Two of these hold down the loading hatch of a small outdoor aircraft, 100 a year; ward staff turn each one with a coin, and it must stop and click at both ends of a quarter turn. With heights from the floor of its 25 mm well and angles anticlockwise from the hatch's direction, it turns on a fixed 5.94 mm bush whose 8 mm head begins at 2.6 mm, under a screw head that ends at 5.05 mm; a wave washer lifts it to 0.6 mm with 25 N, and a fixed 3.6 mm peg, 2.3 mm high, stands at 195° and a sprung 3 mm ball at 78°, both 9 mm from the axis. The hatch's edge passes 6.8 mm from the axis, its lip ramps up to 0.6 mm at 10.1 mm out, its seal pushes up with about 30 N, and it must lift straight out after 90° anticlockwise.

The latch must cover the hatch's lip in one position and clear it in the other, so it is a 24 mm disc with one flat. Shut, the disc reaches 1.9 mm past the top of the ramp. Open, the flat lies 5.5 mm from the axis, 1.3 mm short of the hatch's edge.

A coin would chew plastic, and 100 a year don't pay for a die, so it is milled from aluminium 6061-T6. The disc is 8 mm high. Its 6 mm bore runs through a 2 mm web, which fits between washer and bush head, and a 9 mm well above takes the heads. The coin slot is 2.6 mm wide and 3.5 mm deep, which stops just above the screw.

Underneath, a groove 4 mm wide and 2 mm deep follows the peg's 9 mm radius and is cut to allow exactly 90°. Two conical dimples, 2.2 mm across and 90° apart, catch the ball. All underside features need only one turn-over.

The part in build123d (millimetres):

```python
"""Latch. A disc that laps over the hatch; a quarter turn with a coin brings its flat to the seam. It stops and clicks at both ends.

Its underside lies on z = 0, which is 0.6 mm above the well's floor. It is drawn shut, with the hatch toward -y, so the angles here are 90° less than those from the hatch's direction.
"""

import math
from build123d import *

LATCH_D, LATCH_H, LATCH_FLAT, LATCH_WEB, LATCH_BORE, LATCH_WELL = 24, 8, 5.5, 2, 6, 9
LATCH_SLOT, LATCH_CHAMFER, LATCH_TURN = (2.6, 3.5), 0.5, 90
TRACK_R = 9
STOP_AT = 105
STOP_D = 3.6
STOP_GROOVE = (4, 2)
STOP_SLACK = math.degrees((STOP_GROOVE[0] - STOP_D) / 2 / TRACK_R)
DETENT_AT, DIMPLE_D = -12, 2.2  # a ball clicks into one dimple when it is shut and into another when it is open


def block(xs, ys, zs):
    return Solid.make_box(*(abs(b - a) for a, b in (xs, ys, zs)), Plane((min(xs), min(ys), min(zs))))


def about(middle, size):
    return middle - size / 2, middle + size / 2


def on_track(angle):
    """A place under a latch, on the circle of its stop and its detent."""
    return TRACK_R * math.cos(math.radians(angle)), TRACK_R * math.sin(math.radians(angle))


with BuildPart() as latch:
    with BuildSketch(Plane.XZ):
        r = LATCH_D / 2
        Polygon((LATCH_BORE / 2, 0), (r, 0), (r, LATCH_H - LATCH_CHAMFER), (r - LATCH_CHAMFER, LATCH_H),
                (LATCH_WELL / 2, LATCH_H), (LATCH_WELL / 2, LATCH_WEB), (LATCH_BORE / 2, LATCH_WEB), align=None)
    revolve(axis=Axis.Z)
    add(block((-r, -LATCH_FLAT), (-r, r), (0, LATCH_H)), mode=Mode.SUBTRACT)
    add(block(about(0, LATCH_SLOT[0]), (-r, r), (LATCH_H - LATCH_SLOT[1], LATCH_H)), mode=Mode.SUBTRACT)
    with BuildSketch():
        SlotArc(CenterArc((0, 0), TRACK_R, STOP_AT - LATCH_TURN + STOP_SLACK, LATCH_TURN - 2 * STOP_SLACK, mode=Mode.PRIVATE), STOP_GROOVE[0])
    extrude(amount=STOP_GROOVE[1], mode=Mode.SUBTRACT)
    with Locations(*(on_track(DETENT_AT - turn) for turn in (0, LATCH_TURN))):
        Cone(DIMPLE_D / 2, 0, DIMPLE_D / 2, align=(Align.CENTER, Align.CENTER, Align.MIN), mode=Mode.SUBTRACT)

result = latch.part
```
